- Shapes a film-covered tailplane and carries the elevators' hinge rod.
- Datum: centre of the leading edge, an 8 mm round dowel; x aft.
- Main spar: 8 mm tube at x = 14 mm.
- Rear spar: upright strip from x = 71 to 74 mm, 16.1 mm high, slotted to suit.
- Hinge rod: 3 mm, at x = 84 mm, on the centre line. The elevator's nose turns round it at 7.5 mm radius, with slots 4 mm wide where ribs enter.
- The section is symmetrical, covered with 0.25 mm film above and below.
- Hinge load up to 10 N, up or down.
- Two of them also hold a glued ledge for a servo cover.
- Five a year.

Rib and hinge bracket can be one flat piece, which puts the hinge line in the cut and not in the assembly. I laser-cut it from 3 mm birch plywood; that also runs free in the elevator's 4 mm slot.

The front is cupped to fit the dowel. The spar's hole is 8.1 mm, with about 2.8 mm of wood above and below it. Behind it a slot, 40 x 9 mm, takes out weight and leaves 3.5 mm rims under the film.

At the back a 7 mm high tongue passes through the rear spar and carries on as the hinge lug, with a round end and a 3.1 mm hole. Ten newtons at 10 mm from the spar give 100 N mm; over 3 x 7² / 6 = 24.5 mm³ that is 4 MPa. There is just under 2 mm of wood round the hole, and the lug stays inside the elevator's nose.

The part in build123d (millimetres):

```python
"""Tail hinge rib."""

import math
from build123d import *

PLY = 3
FILM = 0.25
TAIL_NOSE_X, TAIL_NOSE_D, TAIL_SPAR_X, TAIL_SPAR_D, TAIL_REAR_X = 1326, 8, 1340, 8, 1397
TAIL_RISE = 14
TAIL_LEGS = [2, (125, TAIL_RISE), 45]
ELEVATOR_X = 1410
ELEVATOR_ROD = 3


def way(angle):
    return Vector(math.cos(math.radians(angle)), math.sin(math.radians(angle)))


def course(start, heading, legs, inset=0):
    """The lines (two points) and arcs (three) of a path that turns right, or of one that runs that far inside it."""
    at, runs = Vector(start), []
    for leg in legs:
        if isinstance(leg, tuple):
            radius, angle = leg
            centre = at + way(heading - 90) * radius
            runs.append([centre + way(heading + 90 - angle * f) * (radius - inset) for f in (0, 0.5, 1)])
            heading -= angle
            at = centre + way(heading + 90) * radius
        else:
            runs.append([at + way(heading) * leg * f + way(heading - 90) * inset for f in (0, 1)])
            at += way(heading) * leg
    return runs


def backward(runs):
    return [run[::-1] for run in runs[::-1]]


def enclosed(runs):
    """The face inside these runs; gaps between them are closed by lines."""
    with BuildSketch() as face:
        with BuildLine():
            for run, following in zip(runs, runs[1:] + runs[:1]):
                Line(*run) if len(run) == 2 else ThreePointArc(*run)
                if (run[-1] - following[0]).length > 1e-4:
                    Line(run[-1], following[0])
        make_face()
    return face.sketch


def patch(x0, x1, y0, y1, radius=0):
    """A rectangle between these limits."""
    with BuildSketch() as face:
        with Locations(((x0 + x1) / 2, (y0 + y1) / 2)):
            RectangleRounded(abs(x1 - x0), abs(y1 - y0), radius) if radius else Rectangle(abs(x1 - x0), abs(y1 - y0))
    return face.sketch


def teardrop(centre, radius, other, other_radius):
    """Two circles and the tangents between them."""
    a, b = Vector(centre), Vector(other)
    heading = math.degrees(math.atan2((b - a).Y, (b - a).X))
    turn = math.degrees(math.acos((radius - other_radius) / (b - a).length))
    return enclosed([[a + way(heading + t) * radius for t in (turn, 180, -turn)], [b + way(heading + t) * other_radius for t in (-turn, 0, turn)]])


def cut(*faces):
    add(list(faces), mode=Mode.SUBTRACT)


def holes(diameter, places):
    with Locations(*places):
        Circle(diameter / 2, mode=Mode.SUBTRACT)


def tabs(width, height, places):
    with Locations(*places):
        Rectangle(width, height)


TAIL_START = way(90 + TAIL_RISE) * (TAIL_NOSE_D / 2 + FILM)
hinge = True

rear, upper = TAIL_REAR_X - TAIL_NOSE_X, course(TAIL_START, TAIL_RISE, TAIL_LEGS, FILM)
with BuildPart() as rib:
    with BuildSketch():
        add(enclosed(upper + backward([[Vector(p.X, -p.Y) for p in run] for run in upper])))
        cut(patch(-10, 2.5, -10, 10), patch(rear, 100, -10, 10))
        tabs(2 * PLY, 7, [(rear, 0)])
        holes(TAIL_NOSE_D, [(0, 0)])
        holes(TAIL_SPAR_D + 0.1, [(TAIL_SPAR_X - TAIL_NOSE_X, 0)])
        cut(patch(25, rear - 6, -4.5, 4.5, 4))
        if hinge:
            add(teardrop((rear, 0), 3.5, (ELEVATOR_X - TAIL_NOSE_X, 0), 3.5))
            holes(ELEVATOR_ROD + 0.1, [(ELEVATOR_X - TAIL_NOSE_X, 0)])
    extrude(amount=PLY)

result = rib.part
```
